The right side of a robot's wrist needs a pivot that also carries a drive shaft through its centre. Distances run outward from the arm's mid-plane along the wrist axis. The forearm's cheek stands from 35.5 to 45 mm with a 38 mm bore, and its outer face is 61 mm across. The wrist swings on a 6805 bearing (25 × 37 × 7 mm) lying from 27 to 34 mm, its inner ring still. The shaft, up to 10 mm thick, turns at 1,750 rpm in a 688 bearing (8 × 16 × 5 mm) from 42 to 47 mm, is put in from the inside with that bearing on it, and pushes outward. A belt pulley begins at 48.5 mm. The pivot carries about 90 N across its axis, and must come out sideways for service. Make 120 a year.

Two bearings and a cheek bore have to share one axis, so I turn them all on one piece of 6061 bar and drill the flange afterwards.

From the inside out it has a 25.01 mm seat pressed into the 6805's inner ring, a 28 mm shoulder that stops that ring at 34 mm, a 37.96 mm pilot for the cheek, and a 55 mm flange, 3 mm thick, held by four M3 screws on 47 mm. With the belt off and the screws out, the whole pivot draws out sideways. The flange ends at 48 mm, 0.5 mm short of the pulley.

The bore is a straight 16.01 mm from the inner end, so the shaft slides in with its 688 already pressed on. At 47 mm it narrows to 13 mm. This 1 mm lip stops the outer ring and takes the shaft's outward push. Under the 25 mm seat 4.5 mm of wall remains, ample for 90 N.

The model, in CadQuery:

```python
"""Bevel cartridge."""

import cadquery as cq

LEAD_IN, SLIP = 0.3, 0.04  # chamfer of turned edges; clearance of a pilot
TIGHT, EASY = 0.01, 0.01  # interference of the pressed ring (m5, N7); clearance of the sliding ring (H6, g6)
CLEAR = {3: 3.4, 4: 4.5, 5: 5.5, 6: 6.6, 8: 9, 10: 11}
FORE_HALF = 45
CARTRIDGE_PILOT, CARTRIDGE_PCD = 38, 47
# steps (diameter, up to z) from z = start
CARTRIDGE_START = 27
CARTRIDGE_OUTSIDE = [(25 + TIGHT, 34), (28, 35.5), (CARTRIDGE_PILOT - SLIP, FORE_HALF), (55, 48)]
CARTRIDGE_INSIDE = [(16 + EASY, 47), (13, 48)]


def stepped(start, steps, way):
    """One side of a turned section, each outer corner with its lead-in. way: 1 outside, -1 in the bore."""
    points = []
    for k, (d, end) in enumerate(steps):
        begin, r = steps[k - 1][1] if k else start, d / 2
        first = k == 0 or way * (d - steps[k - 1][0]) > 2 * LEAD_IN
        last = k == len(steps) - 1 or way * (d - steps[k + 1][0]) > 2 * LEAD_IN
        points += [(r - way * LEAD_IN, begin), (r, begin + LEAD_IN)] if first else [(r, begin)]
        points += [(r, end - LEAD_IN), (r - way * LEAD_IN, end)] if last else [(r, end)]
    return points


outside = stepped(CARTRIDGE_START, CARTRIDGE_OUTSIDE, 1)
bore = stepped(CARTRIDGE_START, CARTRIDGE_INSIDE, -1)

result = (
    cq.Workplane("XZ")
    .polyline(outside + bore[::-1])
    .close()
    .revolve(360, (0, 0, 0), (0, 1, 0))
    # flange screws
    .faces(">Z")
    .workplane(origin=(0, 0, 48))
    .polarArray(CARTRIDGE_PCD / 2, 45, 360, 4)
    .hole(CLEAR[3], 3)
)
```
